Background: a rover's rear axle rolls freely behind its body. This cover closes the bearing housing and ends the roll at 35 degrees each way. Zero is the housing's rear face, backward positive.

Requirements:
- Housing: 42 mm bore, 64 mm collar, four 3.4 mm holes at 28 mm radius and 45 degrees to the vertical. Screws come from the front. A step in the bore's mouth, 44.8 mm across and 0.8 mm deep, takes a 42 x 1 O-ring round this part's spigot.
- The rear bearing's outer ring ends at -3 and must be held there.
- Shaft: 30 mm across from -3 to 8. A 30 x 37 x 4 lip seal runs on it.
- Shaft flange: 86 mm across, from 8 to 23. It has an open notch at the bottom, from 19 mm radius outward, whose walls meet two rubber pads of 20 x 14 x 5 that this part carries.
- At each end of the roll one wall of the notch stands upright, 13 mm to the side of the middle, and must meet a pad there.
- Stop torque: 16 Nm.
- Dust and rain; five a year.

The stop has to reach from the housing into the flange's notch, up to 22 mm back. I make it one piece with the cover, so no screwed joint lies between lug and cover. The blank is turned from 6061 with a deep rim, and the rim is milled away except for one lug at the bottom.

The lug is 16 mm wide, so with a 5 mm pad on each side the pads' faces lie 13 mm from the middle. It spans 21 to 42 mm radius. At the pads' 31 mm, 16 Nm is 516 N. The lug's root meets the 64 mm disc over 11 mm, 9 mm from the load: 4.6 Nm, about 10 MPa.

The disc is 6 mm thick, tapped through for M3. The lug's tilting moment, 516 N x 15 mm, puts at most about 200 N on a screw beside it. A 3 mm spigot centres the cover and holds the outer ring. The seal sits in a 37 mm seat, open to the rear. The shaft's flange stands only 2 mm behind the cover, so to change the 4 mm seal the joint is taken apart and the cover drawn off the shaft to the front.

The part in build123d (millimetres):

```python
"""Roll cover. z counts backward from the front axle, so the housing's rear face, the brief's zero, is at z = 459; x points up."""

import math
from collections import namedtuple
from functools import cache
from build123d import *

WHEELBASE = 530
SADDLE_TO = 48
ROLL_BEARING = (25, 42, 9)  # 61905
HOUSING_TO = 459
COLLAR_D = 64
COVER_T = 6
COVER_BOLT = 28
COVER_SPIGOT = 3
ROLL_SEAL = (30, 37, 4)
ROLL_FACE = WHEELBASE - SADDLE_TO
LUG_W = 16
LUG_IN = 21
LUG_OUT = 42
LUG_END = ROLL_FACE - 1
PITCH = {2: 0.4, 2.5: 0.45, 3: 0.5, 4: 0.7, 5: 0.8, 12: 1, 16: 1}
DOWN = (0, 0, -1)
BASE = (Align.CENTER, Align.CENTER, Align.MIN)
CUT = Mode.SUBTRACT
Bore = namedtuple("Bore", "at along d depth kind sink", defaults=("drill", 0))


def drill(bores):
    """Cuts a list of holes into the part being built."""
    for at, along, d, depth, kind, sink in bores:
        with Locations(Plane(at, z_dir=along)):
            Cylinder(d / 2, depth, align=BASE, mode=CUT)
            if kind == "tap":
                Cylinder((d - PITCH[d]) / 2, depth + 3 * PITCH[d], align=BASE, mode=CUT)
            if sink:
                Cone(sink / 2, d / 2, (sink - d) / 2, align=BASE, mode=CUT)


def polar(r, angle, z=0):
    return r * math.cos(math.radians(angle)), r * math.sin(math.radians(angle)), z


def corners(profile):
    """(radius, z) points of a turned profile given as (diameter, z) or (diameter, z, chamfer)."""
    points, out = [Vector(p[0] / 2, p[1]) for p in profile], []
    for k, (here, given) in enumerate(zip(points, profile)):
        sides = (points[k - 1], points[(k + 1) % len(points)])
        out += [here + (side - here).normalized() * given[2] for side in sides] if len(given) > 2 else [here]
    return [(p.X, p.Y) for p in out]


def half_section(profile):
    with BuildSketch(Plane.XZ) as sketch:
        with BuildLine():
            Polyline(corners(profile), close=True)
        make_face()
    return sketch.sketch


COVER_ANGLES = (45, 135, 225, 315)
COVER_END, SPIGOT_END = HOUSING_TO + COVER_T, HOUSING_TO - COVER_SPIGOT
ROLL_COVER = [(38, SPIGOT_END), (ROLL_BEARING[1] - 0.05, SPIGOT_END, 0.3), (ROLL_BEARING[1] - 0.05, HOUSING_TO), (COLLAR_D, HOUSING_TO, 0.3),
              (COLLAR_D, COVER_END + 1), (2 * LUG_OUT, COVER_END + 1), (2 * LUG_OUT, LUG_END, 0.5),
              (2 * LUG_IN, LUG_END), (2 * LUG_IN, COVER_END), (ROLL_SEAL[1], COVER_END, 0.4), (ROLL_SEAL[1], COVER_END - ROLL_SEAL[2]), (33, COVER_END - ROLL_SEAL[2]), (33, HOUSING_TO), (38, HOUSING_TO)]
ROLL_COVER_BORES = [Bore(polar(COVER_BOLT, a, COVER_END), DOWN, 3, COVER_T, "tap through") for a in COVER_ANGLES]


@cache
def make_roll_cover():
    with BuildPart() as part:
        revolve(half_section(ROLL_COVER), Axis.Z)
        with BuildSketch(Plane.XY.offset(COVER_END)):  # of the turned rim only the stop lug is left
            Circle(COLLAR_D)
            Rectangle(COLLAR_D, LUG_W, align=(Align.MAX, Align.CENTER), mode=CUT)
        extrude(amount=LUG_END - COVER_END, mode=CUT)
        drill(ROLL_COVER_BORES)
    return part.part


result = make_roll_cover()
```
